A walking robot's lower leg is built on this plate, two a year, which joins the knee's reducer to the ankle's driven horn and passes 11 N m at either end. From the knee axis (x aft, y up) the reducer has a 34 mm pilot and M3 bolts 23 mm out, fore, aft, above and below; the horn at (0, -150) has a 6 mm pilot, dowels 10 mm fore and aft, and four M3 between them on a 20 mm circle; cross bars are threaded M3 at (-24.5, -46.5) and (-24.5, -106.5), a circuit board stands on a 32 x 52 pattern round (1, -68), and a cable clip is screwed on at (15, -109). Behind the plate, motor screws at (±18.7, -30.8) and (±30.8, -18.7) must stay within reach of a key, and the thigh passes 7 mm outside the reducer's mounting face, with 3 mm of that taken by bolt heads.

Room for the plate is 7 - 3 = 4 mm less running clearance, so it is 3 mm thick and leaves 1 mm between bolt heads and thigh. I mill it from 6061 plate, so that the reducer's seat and the ankle's pilot come out parallel and at the right distance.

At the ankle two dowels carry the torque: 550 N each on 3 x 3 mm, or 61 MPa. The screws only clamp.

The outline is a band round both joints, about 52 mm wide in the middle. Large holes lighten it. In the middle the worst section crosses two 17 mm holes side by side, where 11 N m gives about 16 MPa. The section across the ankle's axis is weaker: the pilot, the dowels and two of the 6 mm holes round the end leave 19.5 mm of its 43.5 mm width, and the whole 11 N m gives about 28 MPa there. 6061-T6 yields at about 275 MPa, so there is strength to spare.

Two slots and a round hole, all 7 mm wide, let a key reach three of the motor screws. The fourth lies behind the plate's rear edge and needs no opening.

CAD program (CadQuery, mm):

```python
"""Shank outer plate."""

import math
import cadquery as cq

PLATE = 3
THIN = 2
BAR = 7
LEAD = 0.3  # lead-in on seats, pilots and journals
CLEAR = {2: 2.4, 2.5: 2.9, 3: 3.4, 4: 4.5}
SLIP = 0.04  # comes off every pilot and running pin
STANDOFF_D = 4.2
DOWEL = 3
DOWEL_FREE = DOWEL + SLIP / 2
HORN_PCD = 20
HORN_DOWELS = [(HORN_PCD / 2, 0), (-HORN_PCD / 2, 0)]  # two of a driven horn's eight places; they carry its torque
PILOT = 6
WAVE_PILOT = 34
WAVE_BOLT = 16.25
BELT_CENTRES = 35
MOTOR_BOLT = 8.5
KEYWAY = 7  # through the shank's plate, to the screws that hold the knee's belt taut
SHANK = 150
SHANK_FRONT, SHANK_REAR, KNEE_R = 30, 22, 28
SHIN_TOP = 43
SHIN_H = 67
SHANK_BARS = [(THIN + BAR / 2 - SHANK_FRONT, -SHIN_TOP - BAR / 2), (THIN + BAR / 2 - SHANK_FRONT, -SHIN_TOP - SHIN_H + BAR / 2)]
SHANK_BOARD = (1, -68)
SHANK_HOLES = {20: [(1, -39.5), (1, -97.5)], 17: [(8, -58.8), (8, -78.2), (-16, -58.8), (-16, -78.2)], 28: [(-2, -124)]}
MOTOR_BOARD = (60, 40)
BOARD_EDGE = 4
SHANK_CLIP = (15, -109)


def polar(r, angle, centre=(0, 0)):
    return centre[0] + r * math.cos(math.radians(angle)), centre[1] + r * math.sin(math.radians(angle))


def horn_holes(count=8, start=45):
    return [polar(HORN_PCD / 2, start + k * 360 / count) for k in range(count)]


def moved(points, by):
    return [(x + by[0], y + by[1]) for x, y in points]


def board_holes(size, centre=(0, 0), upright=False):
    a, b = (v / 2 - BOARD_EDGE for v in (size[::-1] if upright else size))
    return moved([(a, b), (-a, b), (-a, -b), (a, -b)], centre)


def hull(*circles):
    """The outline that a band takes round circles (x, y, r), given counter-clockwise."""
    pairs = list(zip(circles, circles[1:] + circles[:1]))
    normals = [math.degrees(math.atan2(b[1] - a[1], b[0] - a[0]) - math.acos((a[2] - b[2]) / math.dist(a[:2], b[:2]))) for a, b in pairs]
    outline = cq.Workplane("XY").moveTo(*polar(circles[0][2], normals[-1], circles[0]))
    for (a, b), before, normal in zip(pairs, normals[-1:] + normals[:-1], normals):
        sweep = (normal - before) % 360
        outline = outline.threePointArc(polar(a[2], before + sweep / 2, a), polar(a[2], normal, a))
        outline = outline.lineTo(*polar(b[2], normal, b))
    return outline.close().val()


def drill(plate, d, points):
    return plate.pushPoints(points).circle(d / 2).cutBlind(PLATE)


def reamed(plate, d, centre):
    """A fit through a plate, with a lead-in on both faces, as the plate is turned over for the other side."""
    r = d / 2
    tool = (
        cq.Workplane("XZ", origin=(*centre, 0))
        .polyline([(0, 0), (r + LEAD, 0), (r, LEAD), (r, PLATE - LEAD), (r + LEAD, PLATE), (0, PLATE)])
        .close()
        .revolve(360, (0, 0, 0), (0, 1, 0))
    )
    return plate.cut(tool)


def horn_face(plate, centre, screws, dowel=DOWEL_FREE):
    """Where a driven horn is screwed on: its screws, its two dowels and its pilot."""
    plate = drill(plate, CLEAR[3], moved(screws, centre))
    plate = drill(plate, dowel, moved(HORN_DOWELS, centre))
    return reamed(plate, PILOT, centre)


def turned_to(points, angle, centre):
    return [polar(math.hypot(*p), angle + math.degrees(math.atan2(p[1], p[0])), centre) for p in points]


def reducer_face(plate, turn):
    plate = reamed(plate, WAVE_PILOT, (0, 0))
    return drill(plate, CLEAR[3], [polar(WAVE_BOLT * math.sqrt(2), turn + a) for a in (45, 135, 225, 315)])


def shank_plate():
    r, x = (SHANK_FRONT + SHANK_REAR) / 2, (SHANK_REAR - SHANK_FRONT) / 2
    outline = (
        cq.Sketch()
        .face(hull((0, 0, KNEE_R), (x, -SHIN_TOP + 12, r)))
        .face(hull((x, -12, r), (x, -SHIN_TOP - SHIN_H, r), (0, -SHANK, SHANK_REAR - 0.5)))
        .clean()
    )
    plate = cq.Workplane("XY").placeSketch(outline).extrude(PLATE)
    for d, points in SHANK_HOLES.items():
        plate = drill(plate, d, points)
    plate = drill(plate, CLEAR[3], SHANK_BARS)
    return drill(plate, STANDOFF_D, board_holes(MOTOR_BOARD, SHANK_BOARD, True))


plate = reducer_face(shank_plate(), 45)
plate = drill(plate, 3, [SHANK_CLIP])
plate = horn_face(plate, (0, -SHANK), horn_holes(4))
plate = drill(plate, 6, [polar(16.5, a, (0, -SHANK)) for a in range(180, 361, 30)])

(x, z), (edge_x, edge_z) = turned_to([(BELT_CENTRES, -MOTOR_BOLT), (BELT_CENTRES, MOTOR_BOLT)], -45, (0, 0))
# the fourth screw lies behind the plate's rear edge
plate = (
    plate.pushPoints([(x + KEYWAY / 2, z), (-edge_x - KEYWAY / 2, edge_z)])
    .slot2D(2 * KEYWAY, KEYWAY)
    .cutBlind(PLATE)
)
plate = drill(plate, KEYWAY, [(-x, z)])

result = plate
```
